This is the first reduction wheel in a small greased gearbox, used four times in a household robot: 240,000 a year. It takes the drive from a motor pinion and passes it on to the next wheel. Heights are from the gearbox's inner wall.

- It runs on a fixed steel pin of 2 mm.
- Motor pinion: brass, module 0.5, 10 teeth, shifted +0.35, from 0.3 to 4.8, at 15 mm centres. Reduction 5:1.
- Next wheel: nylon, module 0.6, 42 teeth, shifted -0.35, from 3.6 to 6.8, at 16.2 mm centres. Reduction 3.5:1.
- The pin's boss ends at 0.5, and a boss on the cover starts at 7.2.
- The case leaves a radius of 13.3 mm.
- Peak torque 0.048 N m; up to 1,720 rpm, in both directions.

The two ratios and centre distances fix the teeth: 50 of module 0.5, and a 12-tooth pinion of module 0.6 in one piece with them. Acetal suits both mates, since it wears well against brass and is unlike the nylon wheel.

At peak the small pinion carries 0.048 / 0.0036 = 13 N. Over 3.2 mm of face, with a form factor of 0.3, that is 23 MPa, which acetal bears. The pinion is shifted +0.35 to thicken its roots.

The large wheel is 2.5 mm thick. A recess 1 mm deep in its lower face leaves a 1.5 mm web and a narrow hub, which alone rubs on the boss. The moulding gate sits in that recess, so its stub can't touch anything. The bore is 2.12 mm. End play is 0.1 mm below and 0.2 mm above.

The model, in CadQuery:

```python
"""First gear."""

from math import acos, cos, degrees, pi, radians, sin, tan
import cadquery as cq

STAGES = [(0.5, 10, 50), (0.6, 12, 42), (0.8, 10, 33)]
SHIFT, BACKLASH = 0.35, 0.06
LEVELS = [(0.6, 3.1), (3.6, 6.8), (7.3, 11.7)]  # the three wheels, from the motor's wall
WEB_T = 1.5
PIN_D = 2


def polar(r, angle):
    return r * cos(radians(angle)), r * sin(radians(angle))


def turned(points):
    """A profile in (r, z), revolved about z."""
    return cq.Workplane("XZ").polyline(points).close().revolve(360, (0, 0, 0), (0, 1, 0))


def gear(module, teeth, z0, z1, pinion=False):
    """Involute spur gear, 20 degrees. A wheel has a tooth on +x, a pinion a gap."""
    shift, alpha = SHIFT if pinion else -SHIFT, radians(20)
    pitch = module * teeth / 2
    base, root, tip = pitch * cos(alpha), pitch - module * (1.25 - shift), pitch + module * min(1 + shift, 1.25)
    mid = (root + tip) / 2

    def flank(r, middle, side):
        a = acos(min(base / r, 1))
        half = (pi / 2 + 2 * shift * tan(alpha) - BACKLASH / module) / teeth + tan(alpha) - alpha - tan(a) + a
        return polar(r, middle + side * degrees(half))

    step = 360 / teeth
    outline = cq.Workplane("XY", origin=(0, 0, z0)).moveTo(*flank(root, pinion / 2 * step, -1))
    for middle in [(k + pinion / 2) * step for k in range(teeth)]:
        outline = (
            outline.threePointArc(flank(mid, middle, -1), flank(tip, middle, -1))
            .lineTo(*flank(tip, middle, 1))
            .threePointArc(flank(mid, middle, 1), flank(root, middle, 1))
            .lineTo(*flank(root, middle + step, -1))
        )
    return outline.close().extrude(z1 - z0)


def web_recess(pitch_r, low, high):
    """It leaves a hub as the thrust face, and sinks the gate."""
    return turned([(2.6, low), (pitch_r - 2.3, low), (pitch_r - 2.5, high - WEB_T), (2.8, high - WEB_T)])


def pin_bore(z0, z1):
    r = PIN_D / 2 + 0.06
    return turned([(0, z0), (r + 0.3, z0), (r, z0 + 0.3), (r, z1), (0, z1)])


k = 0

(low, high), (module, _, teeth), top = LEVELS[k], STAGES[k], LEVELS[k + 1][1] + 0.2
result = (
    gear(module, teeth, low, high)
    .union(gear(*STAGES[k + 1][:2], high, top, pinion=True))
    .cut(web_recess(module * teeth / 2, low, high))
    .cut(pin_bore(low, top))
)
```
